A toy robot's rigid leg is a U-shaped steel channel, open toward the other leg. This piece closes it. Origin: middle of the leg on top of the foot; x toward the leg's outer side, y rearward, z up.

- Channel: 24 mm deep in y and 43.25 mm high, of 0.25 mm sheet. Its two side walls end at x −3.65, but above z 35.65 they are cut back to x −2.75. They have tabs 3.6 mm wide, to fold over this piece at z 7.1 and 33.6. The walls must not spread.
- Floor above and foot below, 0.25 mm thick, have slots of 3.3 × 0.55 mm at x −3.78: y ±9.5 above, ±7.5 below.
- A walking rod runs in a slot in the foot, x −2 to −0.6, y ±6.5; nothing may cover it.
- Inside the leg, keep everything beyond x −2.9 free.
- A 100 mm fall puts about 155 N down the whole leg.
- Two a robot, 40,000 a year.

The job is a flat wall that also clamps the channel, so I fold it from 0.25 mm DC01 steel in a progressive die and paint it.

On each long edge are two flaps, 4.4 and 22 mm long. They wrap the channel's walls from outside with 0.1 mm of slack and keep them from spreading. Just above each flap one of the channel's own tabs comes round, through a notch 3.9 mm high.

Two tabs at the top go through the floor and two at the bottom through the foot, all 3 mm wide. The lower ones fold away from the leg's inside. Folded the other way, their ends would lie over the rod's slot.

In the fall this wall takes its share of the section, 6 of about 16 mm², or 58 N. That is 10 MPa; a plate 24 mm wide, held along its edges, buckles at about 80. Above z 35.65 the channel's walls no longer hold the edges, but a free strip only 7.6 mm long buckles at about 200.

CAD program (CadQuery, mm):

```python
"""Leg cover."""

import cadquery as cq

tin = 0.25
fold_r = 0.2  # inside radius of tabs and flaps
slack = 0.1  # between a flap and the wall that it wraps
tab_w = 3.0
tab_l = 2.2
slot_play = 0.15  # each side of a tab
notch_in = tin + slot_play
foot_h = 6.5
leg_w = 7.8
leg_d = 24.0
hip_z = 50.0
leg_h = hip_z - tin - foot_h
leg_flap = 2.6
leg_flaps = ((2.6, 4.4), (20.3, 22.0))  # height of the middle, length
leg_tabs, leg_tab_w = (7.1, 33.6), 3.6
ankle_tab_y = 7.5
hip_tab_y = 9.5
X, Y, Z = cq.Vector(1, 0, 0), cq.Vector(0, 1, 0), cq.Vector(0, 0, 1)
SIDES = (1, -1)


def sheet_edge(at, out, up):
    """A sheet's edge: its middle on the face that it folds toward, the way out of the sheet, and the side it folds to."""
    return cq.Plane(origin=at, xDir=out.cross(up), normal=up).location


def flange(width, length, corner, lead=0.0, r=fold_r, t=tin):
    """A bend that starts `lead` beyond an edge, and the flat beyond it; its root laps into the sheet."""
    return (
        cq.Workplane("YZ")
        .moveTo(-t, 0)
        .lineTo(lead, 0)
        .tangentArcPoint((lead + r, r), relative=False)
        .lineTo(lead + r, r + length)
        .lineTo(lead + r + t, r + length)
        .lineTo(lead + r + t, r)
        .tangentArcPoint((lead, -t), relative=False)
        .lineTo(-t, -t)
        .close()
        .extrude(width / 2, both=True)
        .faces(">Z")
        .edges("|Y")
        .fillet(corner)
        .val()
    )


def tab(through, width=tab_w, length=tab_l):
    """A tab that passes a sheet `through` thick, folded down on it."""
    return flange(width, length, min(width / 3, length / 2), through - fold_r)


face, half = -leg_w / 2 + tin, leg_d / 2 + slack - fold_r
cover = cq.Workplane("XY", origin=(-leg_w / 2, 0, 0)).box(
    tin, 2 * half, leg_h, centered=(False, True, False)
)
for z, length in leg_flaps:
    flap = flange(length, leg_flap, 1)
    for s in SIDES:
        cover = cover.union(flap.moved(sheet_edge((face, s * half, z), Y * s, X)))

notches = (
    cq.Workplane("YZ", origin=(face, 0, 0))
    .pushPoints([(s * leg_d / 2, z) for s in SIDES for z in leg_tabs])
    .box(2 * notch_in, leg_tab_w + 2 * slot_play, 1)
)
cover = cover.cut(notches)

hips = [sheet_edge((face, s * hip_tab_y, leg_h), Z, X) for s in SIDES]
ankles = [sheet_edge((-leg_w / 2, s * ankle_tab_y, 0), Z * -1, X * -1) for s in SIDES]
for edge in hips + ankles:
    cover = cover.union(tab(tin).moved(edge))

result = cover
```
